Three baffle plates must be held one above the other inside an upright exhaust pipe of a diffusion pump, where they throw oil droplets out of the gas. This part carries them on the pipe's axis. Heights count from the inner face of the cap that closes the pipe's foot. The baffles are 304L sheet, 1.5 mm thick, with their undersides at 71, 106 and 141 mm; they will be bored to suit, and weigh under 20 g each. The pipe's bore is 46 mm. Gas enters from the side at 33 mm, and should find as little in its way as possible. Cap, carrier and baffles are joined first and then pushed into the pipe from below as one unit, so nothing can be adjusted later. Everything is wet with warm silicone oil, under vacuum. One per machine, 30 a year.

Under 60 g of baffles needs hardly any strength, so the carrier can be slim: a round 304L bar, 6 mm in diameter. It takes 28 of the pipe's 1,662 mm², less than 2% of the gas way, and is still thick enough to weld without melting through.

Stainless steel matches the baffles and welds to them directly. That suits a unit that can't be adjusted once it is in the pipe, and there are no threads or nuts to trap oil or work loose.

The bar is 147 mm long. It stands on the cap and ends 4.5 mm above the top baffle, which leaves an edge for the last weld. It has no steps or grooves to place the baffles, so their heights are set when they are welded. That makes it a single saw cut from stock.

The model, in CadQuery:

```python
"""Foreline rod."""

import cadquery as cq

RISER_Z = (396, 585)
FORE_BAFFLES = (470, 505, 540)
FORE_ROD = 6
CAP_T = 6

result = (
    cq.Workplane("XY")
    .circle(FORE_ROD / 2)
    .extrude(FORE_BAFFLES[-1] - RISER_Z[0] + CAP_T / 2)
)
```
